Behind one tall door, a battery cabinet has a battery bay above and a machine bay below. This cross member on the door's inside backs the seal between the two. x counts from the door's middle, z from the ground.

- Span between two uprights, whose inner faces are at x ±394.
- Back a foam bar, 10 mm wide, at z 625. It presses on a frame rail that reaches from z 605 to 645.
- Lie against the door's skin, 20 mm in front of that rail, and leave 5 mm for the squeezed foam.
- Let a cable loom pass upward at x 352. Its sealing bush suits a 10 mm hole, 40 mm deep.
- Bear gas at 0.05 bar from the upper bay. The next cross member is at z 915, so 145 mm of door height load this one: 0.73 N/mm.
- Outdoor use, -20 to +40 °C; 500 a year.

The foam needs a straight, stiff backing across the door, and the loom has to cross it without opening a path for gas. A steel tube of 40 x 15 x 1.5 mm, sawn to 788 mm, does both. Its 15 mm depth fills the space between skin and foam, and its 40 mm height matches the frame's rail and the bush.

One 10 mm hole is drilled upright through both narrow walls at x 352, in the middle of the 15 mm depth. It leaves 2.5 mm of tube on each side, and the bush closes it round the loom. The hole never touches the face that carries the foam. It also sits only 42 mm from the end, where the bending is small.

In the middle the gas bends the tube with 0.73 N/mm x 788² / 8 = 57 N·m. Its section modulus is about 760 mm³, so it sees 75 MPa even without the skin's help, against a yield of 235 MPa.

The model, in CadQuery:

```python
"""Door seal rib. Carries the gasket's cross bar; the loom passes it in a bush.

The origin is the tube's middle, 625 above the ground; here y points up, and z runs through the door's depth.
"""

import cadquery as cq

DOOR_TUBE = (40, 15, 1.5)
DOOR_FRAME_W = 868
LOOM_X = 352
LOOM_HOLE = 10


def box_tube(w, h, wall, length):
    outer = cq.Workplane("XY").box(length, w, h).edges("|X").fillet(1.5 * wall)
    inner = (
        cq.Workplane("XY")
        .box(length, w - 2 * wall, h - 2 * wall)
        .edges("|X")
        .fillet(0.5 * wall)
    )
    return outer.cut(inner)


def make_door_rib():
    return box_tube(*DOOR_TUBE, DOOR_FRAME_W - 2 * DOOR_TUBE[0])


loom_hole = (
    cq.Workplane("XZ", origin=(LOOM_X, 0, 0))
    .circle(LOOM_HOLE / 2)
    .extrude(DOOR_TUBE[0] / 2, both=True)
)

result = make_door_rib().cut(loom_hole)
```
